Between a servo motor's housing and its upright power socket there has to be a wiring space. Heights are from the housing's top face, which is 89.5 from the shaft's axis.

- Housing: a flat 61 wide, with four M3 threads, 8.3 deep, on a square of 30. Between them lie a cable bush 12.8 across, centred 10 behind the middle, and an M4 earth screw with its lug, 10 to one side and 4 in front of it.
- Socket: flange 39.4 square and 3 thick, with four 3.4 holes on the same square. Its tail is up to 28 across and hangs 6.5 down.
- Four leads, 2.2 thick, need enough slack to lift the socket 25 for plugging.
- A gasket at each end, 37 square and 1 thick, to be pressed to 0.8.
- The socket is earthed through this piece.
- The socket and its cap add 28.5, and all must stay within 160 of the axis.
- IP54; 6,000 a year.

The limit leaves 42 of height; 24.5 is enough for the leads to lie in loops round the wall. It also lets one set of M3 x 35 screws hold socket and box together, with 35 - 3 - 24.5 = 7.5 of thread in the housing.

The box is an open square tube, 40 outside with 3 mm walls, die-cast in A380. The core draws out through the foot, with 2° of draft. Bosses in the corners guide the screws through 3.4 holes and leave the middle free for the leads and the socket's tail.

Both ends are milled, with a seat 37.3 square and 0.8 deep for the gasket. The metal rim round it meets the next piece, so the squeeze is always a fifth and the earth path is bare metal. A foot 41.2 wide and 2 high thickens the lower rim.

The model, in CadQuery:

```python
"""Connector box."""

import math
import cadquery as cq

STOCK = 0.6
DRAFT, CORE_DRAFT = 1.0, 2.0
CLEAR = {3: 3.4, 4: 4.5, 8: 9.0}
BOX = 40
BOX_H = 24.5
BOX_CORNER = 3
BOX_FOOT = 41.2
BOX_FOOT_H = 2
BOX_WALL, BOX_BOSS_R = 3, 3.2
SOCKET_SCREWS = 30
GASKET_SEAT = 37.3
GASKET_SET = 0.8
SOCKET_POINTS = [(x * SOCKET_SCREWS / 2, y * SOCKET_SCREWS / 2) for x, y in ((1, 1), (-1, 1), (-1, -1), (1, -1))]


def rounded_square(size, corner):
    return cq.Sketch().rect(size, size).vertices().fillet(corner)


def box_room():
    """The room inside the connector box, with a screw boss in each corner."""
    return (
        cq.Sketch()
        .rect(BOX - 2 * BOX_WALL, BOX - 2 * BOX_WALL)
        .parray(SOCKET_SCREWS / math.sqrt(2), 45, 360, 4)
        .circle(BOX_BOSS_R, mode="s")
        .reset()
        .vertices()
        .fillet(2)
    )


def gasket_room(station):
    """A gasket's seat, sunk inside a rim that sets its squeeze and earths metal to metal."""
    return (
        cq.Workplane("XY", origin=(0, 0, station))
        .placeSketch(rounded_square(GASKET_SEAT, (GASKET_SEAT - SOCKET_SCREWS) / 2))
        .extrude(GASKET_SET)
    )


def box_casting():
    base = cq.Workplane("XY", origin=(0, 0, -STOCK))
    body = base.placeSketch(rounded_square(BOX, BOX_CORNER)).extrude(BOX_H + 2 * STOCK, taper=DRAFT)
    foot = (
        base.placeSketch(rounded_square(BOX_FOOT, BOX_CORNER + (BOX_FOOT - BOX) / 2))
        .extrude(BOX_FOOT_H + STOCK, taper=3)
        .faces(">Z")
        .edges()
        .fillet(0.4)
    )
    core = base.placeSketch(box_room()).extrude(BOX_H + 2 * STOCK, taper=CORE_DRAFT)
    return body.union(foot).cut(core)


box = (
    box_casting()
    .intersect(cq.Workplane("XY").box(2 * BOX, 2 * BOX, BOX_H, centered=(True, True, False)))
    .cut(gasket_room(0))
    .cut(gasket_room(BOX_H - GASKET_SET))
    .copyWorkplane(cq.Workplane("XY", origin=(0, 0, BOX_H)))
    .pushPoints(SOCKET_POINTS)
    .hole(CLEAR[3])
)

result = box
```
